A crimping applicator cuts terminals from their strip by punching a slug out of the link. This plate is the front cutting edge, and it must also get rid of the slug.

Datum: strip centre line, track surface, and the plate's front face against the terminal rest.
- Punch: 2 mm thick, 13 mm wide, front face 6.81 mm behind the datum. Two pilot legs, 3.8 to 6.5 mm off centre, reach 5.6 mm below the track at most. The edge between them reaches 2.4 mm below at most.
- A flat rear shear plate closes the back, 8.85 mm behind the datum.
- Link: brass, 0.3 mm thick, 1.8 mm wide.
- Channel: 32 mm wide, floor 30 mm below the track.
- Slug outlet: a 6.5 mm hole in the left channel wall, 14 mm below the track and 7.06 mm behind the datum, falling at 35 degrees.
- Two M5 clamping screws, 10.5 mm either side, 16.5 mm below the track.
- 600 needed yearly.

The edge must stay sharp, so the plate is D2, milled soft, hardened to 60 HRC and ground. It is 8.85 mm thick, which sets the rear shear plate's distance directly.

The punch's way is a recess 2.08 mm deep in the rear face, leaving 0.04 mm at each face of the punch. It is 13.2 mm wide for the 13 mm punch.

The front edge keeps a land only 1.5 mm high. Below it the recess deepens by another 1.5 mm, so the slug drops free instead of being rammed down a tight slot. It lands on a floor falling 35 degrees to the left, in line with the outlet hole. Near the left screw this floor still clears the 5.5 mm hole by 0.8 mm.

The left pilot leg has room above the falling floor. The right one would strike it, so it gets its own slot down to the bottom of the plate. A ridge 0.6 mm wide separates that slot from the chute and keeps slugs out of it.

The model, in build123d:

```python
"""Front shear plate. The punch's way runs into the slug chute; a ridge keeps the slugs out of the slot for its right leg.

x = 0 is the strip's centre line, y runs rearward from the front face, and the track surface lies at z = 37."""

from math import radians, tan
from build123d import *

FIT = 0.04
GROUND_FIT = 0.03
PITCH = 22
TAB = 0.4
CLEAR = {3: 3.4, 4: 4.5, 5: 5.5, 6: 6.6}
BASE_T = 7
WAY_X = 16
THIN = 2.5
SPACER_T = 1.5
INS_Y = -2
SPACER_Y = INS_Y + THIN + FIT
PUNCH_T = 2
PUNCH_W = 13
PUNCH_Y = INS_Y + PITCH - TAB - PUNCH_T
STRIP_Z = 37
DIE_W = 2 * WAY_X - GROUND_FIT
ANVIL_T = 4.5
STRIPPER_T = 1
STRIPPER_Y = SPACER_Y + (SPACER_T - STRIPPER_T) / 2
SHEAR_Y = STRIPPER_Y + STRIPPER_T + 2 * ANVIL_T
REAR_SHEAR_Y = PUNCH_Y + PUNCH_T + FIT
DIE_SCREWS = [(x, 20.5) for x in (-10.5, 10.5)]
LAND, SLUG_RELIEF, CHUTE_Z, CHUTE_H, CHUTE_SLOPE, RIDGE_X = 1.5, 1.5, 32.2, 6, 35, (2.8, 3.4)
Y = Vector(0, 1, 0)
UP = (Align.CENTER, Align.CENTER, Align.MIN)
CUT = Mode.SUBTRACT


def chute_floor(x):
    return CHUTE_Z + x * tan(radians(CHUTE_SLOPE))


def outline(*corners, mode=Mode.ADD):
    """A polygon in the open sketch; a third number rounds that corner."""
    Polygon(*[c[:2] for c in corners], align=None, mode=mode)
    for u, v, r in (c for c in corners if len(c) == 3):
        fillet(vertices().sort_by_distance((u, v, 0))[0], r)


def block(x, y, z, mode=Mode.ADD):
    with Locations((x[0], y[0], z[0])):
        Box(x[1] - x[0], y[1] - y[0], z[1] - z[0], align=Align.MIN, mode=mode)


def both(half):
    return -half, half


def at_y(points, y):
    return [(x, y, z) for x, z in points]


def bore(places, way, d, depth):
    with Locations(*[Plane(p, z_dir=way) for p in places]):
        Cylinder(d / 2, depth, align=UP, mode=CUT)


thickness, edge, half, left = REAR_SHEAR_Y - SHEAR_Y, PUNCH_Y - FIT - SHEAR_Y, PUNCH_W / 2 + 0.1, -DIE_W / 2
(ridge, slot), land = RIDGE_X, STRIP_Z - LAND
foot, head, land_x = (left, chute_floor(left)), (left, chute_floor(left) + CHUTE_H), (land - CHUTE_Z) / tan(radians(CHUTE_SLOPE))
with BuildPart() as p:
    block(both(DIE_W / 2), (0, thickness), (BASE_T, STRIP_Z))
    with BuildSketch(Plane.XZ.offset(-edge)):
        outline(foot, (ridge, chute_floor(ridge)), (slot, chute_floor(ridge)), (slot, BASE_T), (half, BASE_T), (half, STRIP_Z),
                (-half, STRIP_Z), (-half, chute_floor(-half) + CHUTE_H), head)
    extrude(amount=edge - thickness, mode=CUT)
    with BuildSketch(Plane.XZ.offset(-edge)):  # the slug falls free below the land
        outline(foot, (land_x, land, 1.3), (land_x - CHUTE_H / tan(radians(CHUTE_SLOPE)), land, 1.3), head)
    extrude(amount=SLUG_RELIEF, mode=CUT)
    bore(at_y(DIE_SCREWS, 0), Y, CLEAR[5], thickness)

result = p.part
```
